Four rollers centre the turning pump head of a pool robot in its cover, and stop it from being pulled out. Heights are from the lower end of a roller's post, in mm.

The post is 8.9 across there and 9.1 at its root, z 10.5, with a 1 mm fillet. A screw head 12 across closes its lower end. The post's axis is 52.2 from the head's axis; the cover's hole has 60 radius. The hole's lip spans z 3.5 to 6, and ribs under the cover begin at radius 66.

The jet pushes the head sideways with 1.2 N, and the head must stay centred within 0.8. When the robot is lifted, two rollers take 35 N each, upward on the post. Water and fine sand, no grease. 120,000 a year.

Acetal runs on plastic with water as its only lubricant, and an injection mould makes the whole roller, parted under the flange so that no line crosses the tread.

Between post axis and hole there are 7.8 mm. The tread is 15.3 mm across, which leaves 0.15 mm of play at the hole; the bore, 9.2 to 9.4 mm, leaves about as much on the post. Pushed between two rollers, the head shifts by about 0.5 mm.

For the lift there is a 21 mm flange, 3.1 mm thick. It reaches 2.6 mm under the lip and stays 3.3 mm clear of the ribs. In normal running it has 0.4 mm of air below the lip, so it doesn't drag.

The roller is 10 mm long on a 10.5 mm post and turns freely above the screw head. Its bore flares at the top to clear the post's fillet.

The model, in build123d:

```python
"""Roller, about its post's axis. The post's lower end, the brief's zero for heights, is at z = 112.5 here."""

import math
from build123d import *

WALL = 2.5
SEAT_Z = 118.5
HOLE_R = 60
BASE_Z = 123
ROLLER_AT = 52.2
ROLLER_FLANGE_D = 21
POST_D = 9
POST_Z = 112.5
POST_FILLET = 1
ROLLER_PLAY = 0.15  # a side, on its post and in the cover's hole; the jet pushes the head through both, and it still stays centred within 0.8
ROLLER_D = 2 * (HOLE_R - ROLLER_AT - ROLLER_PLAY)


def outline(*corners):
    """A face from corners (x, y) or (x, y, radius)."""
    ends, edges = [], []
    for before, corner, after in zip((corners[-1], *corners), corners, (*corners[1:], corners[0])):
        at = Vector(corner[:2])
        if len(corner) == 2:
            ends.append((at, None, at))
            continue
        a, b = (Vector(before[:2]) - at).normalized(), (Vector(after[:2]) - at).normalized()
        half = math.acos(a.dot(b)) / 2
        leg = corner[2] / math.tan(half)
        ends.append((at + a * leg, at + (a + b).normalized() * corner[2] * (1 / math.sin(half) - 1), at + b * leg))
    for (start, middle, end), following in zip(ends, ends[1:] + ends[:1]):
        if middle is not None:
            edges.append(Edge.make_three_point_arc(start, middle, end))
        edges.append(Edge.make_line(end, following[0]))
    return upward(Face(Wire(edges)))


def upward(face):
    return face if face.normal_at().Z > 0 else -face


def turned(*corners):
    """A section of corners (r, z) or (r, z, radius), revolved about z."""
    return Solid.revolve(Plane.XZ * outline(*corners), 360, Axis.Z).rotate(Axis.Z, 20)


lip = SEAT_Z - WALL - 0.4
with BuildPart() as roller:
    add(turned((0, POST_Z), (ROLLER_FLANGE_D / 2, POST_Z), (ROLLER_FLANGE_D / 2 - 0.1, lip, 0.8), (ROLLER_D / 2 + 0.05, lip), (ROLLER_D / 2 - 0.05, BASE_Z - 0.5, 0.8), (0, BASE_Z - 0.5)))
    r = POST_D / 2 + 0.05 + ROLLER_PLAY
    add(turned((0, BASE_Z), (r + POST_FILLET + 0.3, BASE_Z), (r, BASE_Z - POST_FILLET - 0.3), (r - 0.1, POST_Z), (0, POST_Z)), mode=Mode.SUBTRACT)

result = roller.part
```
